Body of a robot joint, 150 mm across. Datum: output face z = 0, joint axis; angles from the side branch.

- Reducer bearing: 142 mm, enters from z = 11, seats at z = 51.5; M5 screws on a 132 mm circle every 30°, none at 90°.
- Seam rings, closing the gap to the output flange: seat 146.4 mm across, z = 11 to 12.5.
- Shaft seal 50 x 5 from z = 40; ball bearing 47 x 7 from z = 48.5, with snap ring.
- Stator: 100 mm, z = 68.5 to 108.5, bonded, cooled through the housing.
- Encoder plate at z = 130.5, on a 135 mm circle: M4 at 30°, 150°, 270°; 2 mm dowels at 240°, 330°.
- Brake pin: 6 mm, radius 64, 90°, guided 16.5 mm down from z = 115.
- Side face: 86.7 mm out, centred at z = 89.3; 122 mm pilot, 2.5 high; twelve M6 on a 133 mm circle; leads pass.
- Lid rim: sloped 14°, middle at z = 150.3, high toward the branch.
- 720 N m; IP54; 6,000 a year.

With 6,000 a year and seats on three sides, I choose a die casting in A380. Three slides, from output, lid and side face, form all the rooms. Seats carry 0.5 mm of stock and are machined, so bearing, seal and stator run true to each other.

A web of about 4 mm divides the greased gear room from the motor, and carries seal and bearing in its hub. The stator sits in a sleeve with a 3 mm wall at its top, which leads heat into the web. The outer wall is about 3 mm at the rim and thickens with 1° of draft to 4.9 mm at the web.

Posts tied to the wall carry the encoder plate and are faced together, because they set the reading gaps. A stout core pin hollows the brake pin's boss from below, where the missing M5 screw would be.

At the side face, ribs join the screw bosses to a 34 mm cable window. In bending each M6 sees at most 4 × 720 / (12 × 0.133) = 1.8 kN.

The part in CadQuery (millimetres):

```python
"""Large housing."""

import math
import cadquery as cq

PITCH = {2.5: 0.45, 3: 0.5, 4: 0.7, 5: 0.8, 6: 1, 8: 1.25, 16: 2}
TAP_DEPTH = {3: 7.5, 4: 9.5, 5: 11, 6: 13.5}
BORE_RING = {32: (1.2, 33, 2), 37: (1.2, 38, 2), 47: (1.5, 48.2, 2.3)}  # snap rings without lugs, type SB: thick, groove across, wide
CORE_LENGTH, CORE_STOCK = 2.7, 0.3  # the M5 and M6 holes and the brake pin's guide have a cored lead, so many diameters deep; the posts' holes are drilled from the solid
DRILL_POINT, JIG_RUN_ON = 140, 0.5
BEARING_PRESS = 0.01
LEAD = 0.5  # lead-in chamfer
STOCK, DRAFT, RIB_DRAFT, BOSS_DRAFT, BOSS_WALL, FLANK_BOSS = 0.5, 1, 1.5, 0.55, 1.8, 9  # die castings
PILOT_DEPTH = 3
GEAR_PILOT = 2
RING_SEAT = 1.5
SLIDE_RING = 0.8
FLAT_RING = 1
BEARING_W = 7
SEAL_W = 5
FRONT_SEAL_W = 4
WEB = 4
RIB = 3
SLEEVE = 3
GROOVE_LAND = 2
STAR_T = 1.5
WAVE_ROOM = 0.6  # from the wave spring's fitted height to solid: twice what the sizes that close on it stray together
PIN_BORE = 6
PIN_LEAD = 0.3
PIN_L = 16
PIN_HEAD_H = 2.5
PIN_BOSS = 11
BRAKE_STROKE = 3
PIN_GUIDE = PIN_L + 0.5
PLATE_T = 3
PLATE_LIFT = 11.5
POST_ANGLES, DOWEL_ANGLES, PLATE_DOWEL, PLATE_DOWEL_L = (30, 150, 270), (240, 330), 2, 8
BRAKE_WAY = 90


class Large:
    """A joint module. Its z runs from the output face to the lid; the side branch points along +x."""

    r = 75  # barrel and branch
    a = 89.3  # output face to the branch's axis
    b = 86.7  # joint axis to the side face
    rim = 61  # branch's axis to the middle of the sloping rim
    slope = 14
    top = 91  # branch's axis to the lid's crown
    crotch = 1.5  # blend between barrel and branch
    flange = 4.5  # thickness of the output flange's rim
    gap = 6.5  # room for the seam screws' heads
    seam_m = 6
    seam_r = 66.5
    seam_angles = tuple(range(15, 360, 30))
    wall = 3
    pilot_r = 61
    window_r = 17
    hub = 11  # output flange's thickness under the rigid ring
    spline_t = 14
    race_r = 57.5
    gear_r = 71
    race_t = 23
    brim = 3.5
    gear_m = 5
    ring_r = 66
    bearing_d = 47
    wave = (3, 0.5, 4, 4.1, 250)  # wave spring: turns, strip, waves, free height, newtons
    stator_d = 100
    stator_l = 56
    turns = 8
    z_star = 119
    pin_r = 64
    post_m = 4

    wave_gap = wave[0] * wave[1] + WAVE_ROOM
    z_mouth = flange + gap
    z_race = hub + spline_t
    z_seat = z_race + race_t + brim
    z_front = hub + GEAR_PILOT - BEARING_W
    z_cup = z_front - wave_gap - FRONT_SEAL_W  # floor of the front seal's seat
    z_under = min(z_cup - 2, -PILOT_DEPTH)
    z_rear = z_seat + WEB - BEARING_W
    z_retainer = z_rear - BORE_RING[bearing_d][0]
    z_seal = z_retainer - GROOVE_LAND - SEAL_W
    z_stator = z_star - 2.5 - stator_l
    z_stack = z_stator + turns
    z_sleeve = z_stator + stator_l - turns
    z_pin = z_star - BRAKE_STROKE - (PIN_HEAD_H - STAR_T) / 2
    z_guide = z_pin - 0.5  # the solenoid closes before the pin's head lands
    z_plate = z_star + PLATE_LIFT
    bearing_seat = bearing_d - BEARING_PRESS
    seal_d = bearing_d + 3
    ring_seat_r = r - FLAT_RING - SLIDE_RING
    way_r = r - wall - 4.5  # posts and rising leads
    plate_r = way_r + 3.2


j = Large
RING_ANGLES = tuple(range(0, 360, 30))
REDUCER_ANGLES = tuple(a for a in RING_ANGLES if a != BRAKE_WAY)  # the brake pin's boss is hollow; eleven screws on this circle hold more than the output's twelve


def tan(degrees):
    return math.tan(math.radians(degrees))


def around(piece, angles):
    """Copies of a piece, turned about z."""
    return [piece.rotate((0, 0, 0), (0, 0, 1), angle) for angle in angles]


def flip(piece):
    return piece.rotate((0, 0, 0), (1, 0, 0), 180)


def side_face(piece):
    """Moves a piece from z = 0 to the side face."""
    return piece.rotate((0, 0, 0), (0, 1, 0), 90).translate((j.b, 0, j.a))


def section(*corners):
    """Half the section of a round piece, as (radius, z). A corner's third number is its chamfer, or its radius if negative."""
    sketch = cq.Workplane("XZ").moveTo(*corners[0])
    for before, here, after in zip(corners, corners[1:], corners[2:] + corners[:1]):
        at, size = cq.Vector(*here[:2]), here[2] if len(here) > 2 else 0
        back = (cq.Vector(*before[:2]) - at).normalized()
        on = (cq.Vector(*after[:2]) - at).normalized()
        if size > 0:
            p, q = at + back * size, at + on * size
            sketch = sketch.lineTo(p.x, p.y).lineTo(q.x, q.y)
        elif size < 0:
            radius, half = -size, back.getAngle(on) / 2
            p, q = (at + way * (radius / math.tan(half)) for way in (back, on))
            middle = at + (back + on).normalized() * (radius / math.sin(half) - radius)
            sketch = sketch.lineTo(p.x, p.y).threePointArc((middle.x, middle.y), (q.x, q.y))
        else:
            sketch = sketch.lineTo(at.x, at.y)
    return sketch.close()


def band(r0, r1, z0, z1):
    return section((r0, z0), (r1, z0), (r1, z1), (r0, z1))


def drill_depth(m, depth):
    return depth + 2 * PITCH[m]


def tapped(m):
    """A blind thread down from z = 0, with its tap drill."""
    depth, core = TAP_DEPTH[m], (m - PITCH[m]) / 2
    floor = drill_depth(m, depth)
    return section((0, 0), (m / 2, 0), (m / 2, -depth), (core, -depth), (core, -floor), (0, -floor - core / tan(DRILL_POINT / 2))).revolve()


def reamed(d, depth, run_on=1):
    """A blind pin hole down from z = 0; the drill goes a little further."""
    core, floor = (d - 0.2) / 2, depth + run_on
    return section((0, 0), (d / 2, 0), (d / 2, -depth), (core, -depth), (core, -floor), (0, -floor - core / tan(DRILL_POINT / 2))).revolve()


def core_pin(d, depth):
    """A die's pin, down from z = 0, with the draft that A380 wants at that depth."""
    return section((0, 0), (d / 2, 0), (d / 2 - math.sqrt(depth) / 6, -depth, -0.8), (0, -depth)).revolve()


def cored_lead(drill):
    d = drill - 2 * CORE_STOCK
    return core_pin(d, round(CORE_LENGTH * d))


def boss(width, r0, r1, z0, z1, draft=RIB_DRAFT):
    """A drafted boss at r0, tied along +x to the wall at r1."""
    foot = width + 2 * (z1 - z0) * tan(draft)
    return cq.Workplane(origin=((r0 + r1) / 2, 0, z0)).slot2D(r1 - r0 + foot, foot).extrude(z1 - z0, taper=draft)


def tee(r, branch, a, b, z0, z1, crotch, spread):
    """A barrel with a side branch that flows into it: the blend is tight in the crotch and broad on the flanks."""
    count, rows = 48, [[] for _ in range(7)]
    for k in range(count):
        angle = math.radians(k * 360 / count)
        down, across = math.cos(angle), math.sin(angle)
        swing = math.asin(spread / r * across)
        normal = cq.Vector(math.cos(swing), math.sin(swing), 0)
        start = cq.Vector(b, branch * across, a - branch * down)
        end = normal * r + cq.Vector(0, 0, a - (branch + crotch) * down * (1 + 0.3 * across**2 * (branch / r) ** 4))
        mitre = cq.Vector(math.sqrt(r**2 - (0.96 * branch * across) ** 2), start.y, start.z)
        lean = mitre - end - normal * (mitre - end).dot(normal)
        curve = cq.Edge.makeBezier([start, start + (mitre - start) * 0.75, end + lean * 0.75, end])
        for i, row in enumerate(rows):
            row.append(curve.positionAt(i / (len(rows) - 1)))
    loops = [cq.Wire.assembleEdges([cq.Edge.makeSpline(row, periodic=True, parameters=list(range(count + 1)))]) for row in rows]
    barrel = cq.Workplane(obj=cq.Solid.makeCylinder(r, z1 - z0, cq.Vector(0, 0, z0))).rotate((0, 0, 0), (0, 0, 1), 180)
    mantle = barrel.faces("%CYLINDER").val().addHole(loops[-1])
    blend = cq.Workplane(obj=cq.Solid.makeLoft(loops)).faces("%BSPLINE")
    shell = cq.Shell.makeShell([mantle, *blend.vals(), cq.Face.makeFromWires(loops[0]), *barrel.faces("%PLANE").vals()])
    return cq.Workplane(obj=cq.Solid.makeSolid(shell).fix())


def housing_skin():
    body = tee(j.r, j.r, j.a, j.b + STOCK, j.z_mouth - STOCK, j.a + j.top, j.crotch, j.r - 0.3)
    c, s = math.cos(math.radians(j.slope)), math.sin(math.radians(j.slope))
    rim_place = cq.Plane(origin=(0, 0, j.a + j.rim), xDir=(c, 0, s), normal=(-s, 0, c))
    return body.cut(cq.Workplane(rim_place).rect(4 * j.r, 4 * j.r).extrude(j.r))


def inside_r(z):
    """The barrel's drafted inside."""
    return j.r - j.wall - (j.a + j.r - z) * tan(DRAFT)


def gear_room():
    """What the slide at the output end forms: the reducer's bore and the hub for seal and bearing."""
    z0, seat, floor, hub = j.z_mouth - STOCK - 1, j.z_seat - STOCK, j.z_seat + STOCK, j.seal_d / 2 + SLEEVE
    bore, seal, race, shoulder = j.gear_r - STOCK, j.seal_d / 2 - STOCK, j.bearing_d / 2 - STOCK, j.z_rear + BEARING_W
    room = section((0, z0), (bore, z0), (bore - (seat - j.z_mouth) * tan(DRAFT), seat, -1), (j.race_r, seat), (j.race_r - 1, floor),
                   (hub + 0.5, floor, -1.5), (hub, j.z_seal), (seal, j.z_seal), (seal - 0.2, j.z_seal + SEAL_W - STOCK), (race, j.z_seal + SEAL_W - STOCK),
                   (race - 0.3, shoulder - STOCK), (race - 1.3, shoulder - STOCK), (race - 1.5, shoulder + 2.5), (0, shoulder + 2.5)).revolve()
    lead = flip(cored_lead(j.gear_m - PITCH[j.gear_m])).translate((j.ring_r, 0, seat))
    # a stout pin cores out the brake pin's boss
    stout = flip(core_pin(2 * j.gear_m - 1, j.z_guide - PIN_L - WEB - seat)).translate((j.ring_r - 1, 0, seat))
    for pin in around(lead, REDUCER_ANGLES) + around(stout, [BRAKE_WAY]):
        room = room.union(pin)
    return room


def motor_room():
    """What the slide at the lid end forms: the stator's sleeve, the screw bosses, the plate's posts and the brake pin's boss."""
    floor, top, seat, sleeve = j.z_seat + WEB, j.a + j.top, j.stator_d / 2 - STOCK, j.stator_d / 2 + SLEEVE
    lean, hub, tall = (j.z_sleeve - floor) * tan(DRAFT), j.bearing_d / 2 + SLEEVE, j.z_seat + drill_depth(j.gear_m, TAP_DEPTH[j.gear_m]) + 2.5
    room = section((0, floor + 2.5), (hub, floor + 2.5), (hub + 0.3, floor, -1.5), (seat - 1.9, floor, -1), (seat - 1.5, j.z_stack + STOCK),
                   (seat - (j.z_sleeve - j.z_stack) * tan(DRAFT), j.z_stack + STOCK), (seat, j.z_sleeve), (sleeve, j.z_sleeve), (sleeve + lean, floor, -1.5),
                   (inside_r(floor), floor, -1.5), (inside_r(top), top), (0, top)).revolve()
    screw_boss = boss(2 * j.gear_m, j.ring_r, j.r, floor - 1, tall)
    rib = boss(RIB, sleeve, j.r, floor - 1, tall - 1, DRAFT)
    post = boss(j.post_m + 2 * BOSS_WALL, j.way_r, j.r, floor - 1, j.z_plate + STOCK, BOSS_DRAFT)
    pin_boss = boss(PIN_BOSS, max(j.pin_r, j.stator_d / 2 + 1 + PIN_BOSS / 2), j.r, floor - 1, j.z_guide, BOSS_DRAFT)
    for piece in (around(screw_boss, RING_ANGLES) + around(rib, RING_ANGLES)
                  + around(post, POST_ANGLES + DOWEL_ANGLES) + around(pin_boss, [BRAKE_WAY])):
        room = room.cut(piece)
    lead = cored_lead(PIN_BORE - 0.2).translate((j.pin_r, 0, j.z_guide))
    return room.union(lead.rotate((0, 0, 0), (0, 0, 1), BRAKE_WAY))


def side_room():
    """What the slide at the side face forms: a wheel of ribbed pockets round the cable window."""
    deep, edge, barrel = j.b - min(0.5 * j.r, 29), j.r - j.wall, j.r - 0.3
    lean, low = deep * tan(DRAFT), j.z_under - 0.5
    wheel = section((0, 1), (edge, 1), (edge - lean, -deep), (j.window_r + RIB + lean, -deep), (j.window_r + RIB, low), (0, low)).revolve()
    spoke = boss(j.wall, j.window_r + RIB / 2, j.r, -deep - 1, low, DRAFT)
    for angle in j.seam_angles:
        width = min(j.seam_m + 2 * BOSS_WALL, FLANK_BOSS) if 45 <= angle % 180 <= 135 else 2 * (j.seam_r - j.pilot_r + STOCK)  # a die can't core out the long bosses on the flanks, so they are only 9 mm wide at the face, 1.5 d
        screw_boss = boss(width, j.pilot_r - STOCK + width / 2, j.r, -deep - 1, STOCK, BOSS_DRAFT)
        for piece in (spoke, screw_boss):
            wheel = wheel.cut(piece.rotate((0, 0, 0), (0, 0, 1), angle))
    outside = section((0, 0), (j.gear_r + j.wall, 0), (j.gear_r + j.wall - 0.5, j.z_seat), (barrel - j.r * tan(DRAFT), j.a - j.r / 4),
                      (barrel, j.a + j.r), (0, j.a + j.r)).revolve().rotate((0, 0, 0), (0, 0, 1), 180)
    room = side_face(wheel).cut(outside)
    window_l = j.b - j.way_r + 1
    room = room.union(side_face(section((0, 0), (j.window_r, 0), (j.window_r - 0.6, -window_l), (0, -window_l)).revolve()))
    lead = cored_lead(j.seam_m - PITCH[j.seam_m]).translate((j.seam_r, 0, STOCK + 0.2))
    for pin in around(lead, j.seam_angles):
        room = room.union(side_face(pin))
    return room.cut(section((0, 0), (inside_r(0), 0), (inside_r(2 * j.a), 2 * j.a), (0, 2 * j.a)).revolve())


def pilot_recess():
    """Faces a seam at z = 0, and sinks the seat for the mating flange's pilot."""
    return section((0, 1), (j.r + 1, 1), (j.r + 1, 0), (j.pilot_r + LEAD, 0), (j.pilot_r, -LEAD), (j.pilot_r, -PILOT_DEPTH), (0, -PILOT_DEPTH)).revolve()


step, seal, race, stator = j.ring_seat_r, j.seal_d / 2, j.bearing_seat / 2, j.stator_d / 2
housing = housing_skin().cut(gear_room()).cut(motor_room()).cut(side_room())

# mouth, seat of the seam rings, reducer's bore and shoulder
housing = housing.cut(
    section((j.race_r - 1.5, 0), (j.r + 1, 0), (j.r + 1, j.z_mouth + RING_SEAT), (step, j.z_mouth + RING_SEAT), (step, j.z_mouth),
            (j.gear_r + LEAD, j.z_mouth), (j.gear_r, j.z_mouth + LEAD), (j.gear_r, j.z_seat), (j.race_r - 1.5, j.z_seat)).revolve())
# seats of lip seal, H7, and rear bearing, M7
housing = housing.cut(
    section((0, j.z_seal), (seal + LEAD, j.z_seal), (seal, j.z_seal + LEAD), (seal, j.z_seal + SEAL_W), (race, j.z_seal + SEAL_W, LEAD),
            (race, j.z_rear + BEARING_W), (0, j.z_rear + BEARING_W)).revolve())
# groove of the ring that holds the rear bearing on its shoulder, and so the shaft both ways
housing = housing.cut(band(race - 1, BORE_RING[j.bearing_d][1] / 2, j.z_retainer, j.z_rear + 0.1).revolve())
# stator's seat
housing = housing.cut(
    section((0, j.z_stack), (stator, j.z_stack), (stator, j.z_sleeve - LEAD), (stator + LEAD, j.z_sleeve), (0, j.z_sleeve)).revolve())
# the posts are faced: they set the encoders' reading gaps
housing = housing.cut(band(j.plate_r - 10, j.plate_r + 0.4, j.z_plate, j.z_plate + 1).revolve())

housing = housing.cut(side_face(pilot_recess()))
for hole in around(tapped(j.seam_m).translate((j.seam_r, 0, 0)), j.seam_angles):
    housing = housing.cut(side_face(hole))

reducer_hole = flip(tapped(j.gear_m)).translate((j.ring_r, 0, j.z_seat))
post_hole = tapped(j.post_m).translate((j.way_r, 0, j.z_plate))
dowel_hole = reamed(PLATE_DOWEL, PLATE_DOWEL_L - PLATE_T, JIG_RUN_ON).translate((j.way_r, 0, j.z_plate))
for hole in around(reducer_hole, REDUCER_ANGLES) + around(post_hole, POST_ANGLES) + around(dowel_hole, DOWEL_ANGLES):
    housing = housing.cut(hole)

# the brake pin's guide, H7
guide = reamed(PIN_BORE, PIN_GUIDE, JIG_RUN_ON)
guide_lead = section((0, 0), (PIN_BORE / 2 + PIN_LEAD, 0), (PIN_BORE / 2, -PIN_LEAD), (0, -PIN_LEAD)).revolve()
for piece in (guide, guide_lead):
    housing = housing.cut(piece.translate((j.pin_r, 0, j.z_guide)).rotate((0, 0, 0), (0, 0, 1), BRAKE_WAY))

result = housing
```
